Cables leave a fixed upright pipe in a robot's base and go on into the turret, which turns round it. A ring on the turret has to take them over. Heights are from the top of the turret's boss.

- Boss: 150 mm across, with a 125 mm bore. A shaft seal in the bore ends 10 mm down and must not creep out.
- Pipe: 100 mm outside, 88.9 inside, ending 4 mm up. It stands still while the ring turns at up to 100°/s.
- The cables must not rub on the pipe's rim.
- A round rubber cable holder, 90.9 mm across and 20 thick, is pushed in from above and turns with the ring.
- Loads: only the pull and twist of the cables.
- Cast-iron turret, 0 to 45 °C. 400 a year.

Everything here is concentric, so the ring is turned, from aluminium because the loads are small and it cuts fast.

Its foot is 125.09 mm, pressed 9 mm deep into the boss, and stops 1 mm above the seal, which therefore can't creep out. No screws are needed. Aluminium shrinks more than iron in the cold, but from 20 down to 0 °C that takes only about 0.02 to 0.03 mm of the 0.09. A 140 mm shoulder sets the depth.

Inside, a 102 mm bore clears the pipe by 1 mm all round and by 2 mm above its end. Over the rim a lip closes in to 81.9 mm, 3.5 mm inside the pipe's bore, so the cables touch the lip and not the standing edge. Left square and sharp, the lip's own two edges would chafe the cables, so both are rounded by 1 mm, which still leaves the rubber a seat 2.5 mm wide on the lip. Above it an 88.9 mm bore, 21 deep, squeezes the rubber by 2 mm.

The part in build123d (millimetres):

```python
"""Harness collar. Z is the pipe's axis and starts at the robot's floor; the top of the turret's boss is at 442."""

import math
from collections import namedtuple
from build123d import *

X, Y, Z = Vector(1, 0, 0), Vector(0, 1, 0), Vector(0, 0, 1)
STOCK = 3  # on the machined faces of castings
LEAD = 0.8  # lead-in chamfers
HEAVY_PRESS = 0.09  # interference of a large turned seat
Facing = namedtuple("Facing", "at way d inner height", defaults=(0, STOCK))
Flat = namedtuple("Flat", "at way along length width height corner", defaults=(STOCK, 10))
Bore = namedtuple("Bore", "at way d depth inner fit", defaults=(0, True))
Spigot = namedtuple("Spigot", "at way d height outer")
BackFacing = namedtuple("BackFacing", "at way d inner height")
LineBore = namedtuple("LineBore", "at way d depth inner")  # too deep for an end mill: the boring head takes all of it
ClipGroove = namedtuple("ClipGroove", "at way d width inner")
Groove = namedtuple("Groove", "at way circles")  # for an O-ring that runs round these circles (u, v, radius), listed anticlockwise
Slot = namedtuple("Slot", "at way along width length depth")
Seal = namedtuple("Seal", "bore outside width")


def cos(angle):
    return math.cos(math.radians(angle))


def sin(angle):
    return math.sin(math.radians(angle))


def frame(at, way, along=None):
    """The plane at a point that looks along way; its x is along, or else the first axis that lies in it."""
    return Plane(Vector(at), x_dir=along or (Y if abs(Vector(way).X) > 0.9 else X), z_dir=way)


def corners(u, v):
    return [(u, v), (-u, v), (-u, -v), (u, -v)]


O_RING_GROOVE = (4, 2.4)
PIPE_SEAL = Seal(100, 125, 12)
PIPE = 100
PIPE_BORE = 88.9
PIPE_TOP = 446
GROMMET_SEAT = 451
RUBBER = 20
SEAL_BOSS = 150
SEAL_BOSS_TOP = 442
SEAL_FLOOR = 420


def outline(plane, points):
    """A sketch through points (u, v) or (u, v, corner radius)."""
    with BuildSketch(plane) as sketch:
        Polygon(*[p[:2] for p in points], align=None)
        for u, v, radius in (p for p in points if len(p) > 2):
            fillet(sketch.vertices().sort_by_distance((u, v, 0))[0], radius)
    return sketch.sketch


def oblong(u, v, length, width, radius=0):
    return [(u + a, v + b, radius) if radius else (u + a, v + b) for a, b in corners(length / 2, width / 2)]


def prism(plane, points, height, edge=0, taper=0):
    """An outline extruded along its plane's normal; edge rounds both of its rims."""
    with BuildPart() as part:
        extrude(outline(plane, points), height, dir=plane.z_dir, taper=taper)
        if edge:
            rims = part.faces().sort_by(Axis(plane.origin, plane.z_dir))
            fillet(rims[0].edges() + rims[-1].edges(), edge)
    return part.part


def round_body(profile):
    with BuildPart() as part:
        revolve(outline(Plane.XZ, profile), Axis.Z)
    return part.part


def turned(profile, at=(0, 0, 0), way=Z, mode=Mode.ADD):
    """A profile of (radius, height) revolved about way, at one point or at each of a list."""
    with Locations(*[frame(p, way) for p in (at if isinstance(at, list) else [at])]):
        add(round_body(profile), mode=mode)


def band(inner, outer, z0, z1):
    return [(inner / 2, z0), (outer / 2, z0), (outer / 2, z1), (inner / 2, z1)]


def belt_arcs(circles, grow=0):
    """Where a belt round the circles lies on each of them: start, middle and end, and the radius."""
    leave = [math.degrees(math.atan2(q - v, p - u) - math.acos((r - s) / math.hypot(p - u, q - v)))
             for (u, v, r), (p, q, s) in zip(circles, circles[1:] + circles[:1])]
    spans = [(a, (b - a) % 360) for a, b in zip(leave[-1:] + leave, leave)]
    return [([Vector(u + (r + grow) * cos(a + t * turn), v + (r + grow) * sin(a + t * turn)) for t in (0, 0.5, 1)], r + grow)
            for (u, v, r), (a, turn) in zip(circles, spans)]


def belt(circles, grow=0):
    if len(circles) == 1:
        return Wire.make_circle(circles[0][2] + grow, Plane(circles[0][:2]))
    arcs = [points for points, _ in belt_arcs(circles, grow)]
    return Wire([edge for a, b in zip(arcs, arcs[1:] + arcs[:1]) for edge in (Edge.make_three_point_arc(*a), Edge.make_line(a[2], b[0]))])


def machine(cuts):
    """Takes a table of cuts out of the part that is being built."""
    for cut in cuts:
        if isinstance(cut, Flat):
            add(prism(frame(cut.at, cut.way, cut.along), oblong(0, 0, cut.length, cut.width, cut.corner), cut.height), mode=Mode.SUBTRACT)
            continue
        if isinstance(cut, Slot):
            with BuildSketch(frame(cut.at, cut.way, cut.along)) as slot:
                SlotOverall(cut.length, cut.width)
            extrude(slot.sketch, cut.depth, dir=-cut.way, mode=Mode.SUBTRACT)
            continue
        if isinstance(cut, Groove):
            outer, inner = (frame(cut.at, cut.way) * Face(belt(cut.circles, s * O_RING_GROOVE[0] / 2)) for s in (1, -1))
            extrude(outer - inner, O_RING_GROOVE[1], dir=-cut.way, mode=Mode.SUBTRACT)
            continue
        if isinstance(cut, Facing):
            profile = band(0, cut.d, 0, cut.height)
        elif isinstance(cut, BackFacing):
            profile = band(cut.inner, cut.d, -cut.height, 0)
        elif isinstance(cut, LineBore):
            profile = band(0, cut.d, -cut.depth, 0)
        elif isinstance(cut, ClipGroove):
            profile = band(0, cut.d, 0, cut.width)
        elif isinstance(cut, Spigot):
            r, top = cut.d / 2, cut.height
            profile = [(r, 0), (cut.outer / 2, 0), (cut.outer / 2, top), (r - LEAD, top), (r, top - LEAD)]
        elif isinstance(cut, Bore):
            r = cut.d / 2
            profile = [(0, -cut.depth), (r, -cut.depth), *([(r, -LEAD), (r + LEAD, 0)] if cut.fit else [(r, 0)]), (0, 0)]
        else:
            steps = [(cut.d, cut.depth)] * (cut.depth > cut.tap) + [(cut.thread, cut.tap)] * bool(cut.thread) + [(cut.sink, cut.sunk)] * bool(cut.sink)
            tops = [-depth for _, depth in steps[1:]] + [STOCK if cut.sink else 0]
            profile = [(0, -cut.depth), *[(d / 2, z) for (d, depth), top in zip(steps, tops) for z in (-depth, top)], (0, tops[-1])]
        turned(profile, cut.at, cut.way, Mode.SUBTRACT)


def stepped(steps, end):
    """Points of a turned face from (diameter, where it starts) steps, up to end."""
    return [(d / 2, z) for (d, start), (_, stop) in zip(steps, steps[1:] + [(0, end)]) for z in (start, stop)]


def chamfered(points, *where, lead=LEAD):
    """The same points with a lead-in at the corners of these numbers."""
    out = []
    for k, point in enumerate(points):
        if k in [w % len(points) for w in where]:
            ways = [(Vector(points[(k + s) % len(points)]) - Vector(point)).normalized() * lead for s in (-1, 1)]
            out += [(point[0] + w.X, point[1] + w.Y) for w in ways]
        else:
            out.append(point)
    return out


def lathe_profile(outside, inside=None):
    """A closed profile from the outer and the inner face, both listed along +Z; square ends get a lead-in."""
    points = outside + (inside or [(0, outside[0][1]), (0, outside[-1][1])])[::-1]
    square = lambda k: points[k][0] > 0 and points[k][0] in (points[k - 1][0], points[(k + 1) % len(points)][0])
    return chamfered(points, *filter(square, (0, len(outside) - 1, len(outside), len(points) - 1)))


def plain_turning(shape, *cuts):
    with BuildPart() as piece:
        turned(lathe_profile(*shape))
        machine(cuts)
    return piece.part


COLLAR_TOP = GROMMET_SEAT + RUBBER + 1
LIP, LIP_EDGE = PIPE_BORE - 7, 1  # the cables bear on the lip, so both of its edges are rounded
COLLAR_SHAPE = (stepped([(PIPE_SEAL.outside + HEAVY_PRESS, SEAL_FLOOR + PIPE_SEAL.width + 1), (SEAL_BOSS - 10, SEAL_BOSS_TOP)], COLLAR_TOP),
                stepped([(PIPE + 2, SEAL_FLOOR + PIPE_SEAL.width + 1)], PIPE_TOP + 2)
                + [(LIP / 2, z, LIP_EDGE) for z in (PIPE_TOP + 2, GROMMET_SEAT)] + stepped([(PIPE_BORE, GROMMET_SEAT)], COLLAR_TOP))

result = plain_turning(COLLAR_SHAPE)
```
